Behind a robot's wrist motor, plugs and wires need a closed space that can be opened for service. Datum: the wrist's bending axis.

- The casting's rear face is flat and lies 40 mm behind the axis. It has M3 threads 26 mm above and below the centre.
- The motor ends 4 mm inside that face; its wires loop out to about 12 mm behind it.
- The part must stand 1 mm off the face, over a foam seal that runs inside the screws.
- The wrist swings 121° each way in a fork whose sides stand 32 mm from the mid-plane and whose floor is 78 mm from the axis.
- Hose-down, IP67; people may touch it.
- 600 a year; any mould must do without slides.

The wires need depth, and the fork limits it. A dome 20.6 mm high leaves 19.4 mm inside behind the casting, so the wires can loop without being pressed. Its corners sweep less than 67 mm from the axis, well clear of the floor at 78 mm.

At the foot it is 61 mm high and 59 mm wide, 2.5 mm clear of the fork on each side. It narrows to 51 x 53 mm at the top, with a 7 mm edge radius, which suits both the swing and the mould.

Two screws are enough for so small a seal. They sit above and below, not at the sides where the fork is, in notches that open outward and to the rear, so two mould halves form everything. The ears there are 2.5 mm thick, with holes for brass sleeves that keep the clamping force off the plastic. Walls are 2.2 mm of glass-filled PBT, stiff enough to press the foam between the screws.

CAD program (CadQuery, mm):

```python
"""Wrist cover.

The origin is the centre of the cover's foot, 41 mm behind the wrist's bending axis; z points to the rear, away from the casting, and x points up.
"""

import math
import cadquery as cq

DRAFT = math.tan(math.radians(1.5))
SLIP = 0.04
COVER_WALL = 2.2
COVER_EAR = 2.5
HEAD_ROOM = 3.3
SLEEVE = (3.9, 5.2)  # bore and outside of the brass sleeve round each cover screw, whose play takes up the moulding's scatter

# the corner circles (u, v, radius) of the foot and of the top, each repeated in all four quadrants
FOOT = (22, 21, 8.5)
TOP = (17, 18, 8.5)
HEIGHT = 20.6
EDGE = 7
SCREWS = [(26, 0), (-26, 0)]


def crown(wall=0.0, below=0.0):
    """A cover's outside, from its foot to its rounded top; with a wall, the room inside it."""
    lean = math.hypot(FOOT[0] - TOP[0], FOOT[1] - TOP[1]) / HEIGHT

    def level(z):
        u, v, r = (p + (q - p) * z / HEIGHT for p, q in zip(FOOT, TOP))
        r -= wall * math.hypot(1, lean)
        return cq.Sketch().rect(2 * (u + r), 2 * (v + r)).vertices().fillet(r).moved(cq.Location((0, 0, z)))

    return (
        cq.Workplane("XY")
        .placeSketch(level(-below), level(HEIGHT - wall))
        .loft(ruled=True)
        .faces(">Z")
        .edges()
        .fillet(EDGE - wall)
    )


def notches(r, start, end):
    """Slots that lead from the screws out over the nearest edge of the cover, narrowing by the draft from start to end."""
    reach = 14
    r_end = r - abs(end - start) * DRAFT
    return (
        cq.Workplane("XY", origin=(SCREWS[0][0] + reach / 2, 0, start))
        .slot2D(reach + 2 * r, 2 * r)
        .workplane(offset=end - start)
        .slot2D(reach + 2 * r_end, 2 * r_end)
        .loft(ruled=True)
        .mirror("YZ", (0, 0, 0), union=True)
    )


# What the mould's cavity forms: the crown, with a notch for each screw head.
outside = crown().cut(notches(HEAD_ROOM + HEIGHT * DRAFT, HEIGHT + COVER_EAR, COVER_EAR))

# What the mould's core forms: the room, which goes round the notches, and the holes for the sleeves.
room = crown(wall=COVER_WALL, below=1).cut(
    notches(HEAD_ROOM + COVER_WALL + HEIGHT * DRAFT, HEIGHT + COVER_EAR, -2)
)
sleeves = (
    cq.Workplane("XY", origin=(0, 0, -1))
    .pushPoints(SCREWS)
    .circle((SLEEVE[1] - SLIP) / 2)
    .extrude(COVER_EAR + 1)
)

result = outside.cut(room).cut(sleeves)
```
